A small gearmotor in a toy-sized classroom car must not rattle in its seat, so something springy has to fill the gap under it. The gap is 1.0 mm high, between the motor's flat steel underside and the floor of a recess in a plastic cover, 12.6 × 6.6 mm with 1 mm corner radii; height may vary by 0.1 mm. It should press the motor up with about 9 N for years, stay in the recess when the cover is taken off, and be fitted by hand, 6,000 times a year.

Firm foam suits a gap that varies, since its force changes gradually. I take 1.5 mm thickness, squeezed by 0.5 mm to a third less. A gap that is 0.1 mm out then changes the squeeze by a fifth, and the motor is still held.

The pad is 12 × 6 mm, which leaves 0.3 mm all round in the recess for placing it by hand. Its area is 71 mm², so 9 N needs 9 / 71 = 0.13 MPa from the foam at that squeeze. This sets the grade to buy, and its loss of force over the years is to be tested.

Self-adhesive tape keeps the pad in the cover. The outline is cut with a steel-rule die, with corners of 1 mm to match the recess.

The model, in CadQuery:

```python
"""Motor pad. Firm self-adhesive foam, drawn free."""

import cadquery as cq

PAD_L = 12
PAD_W = 6
PAD_R = 1
PAD_T = 1.5

result = (
    cq.Workplane("XY")
    .box(PAD_L, PAD_W, PAD_T, centered=(True, True, False))
    .edges("|Z")
    .fillet(PAD_R)
)
```
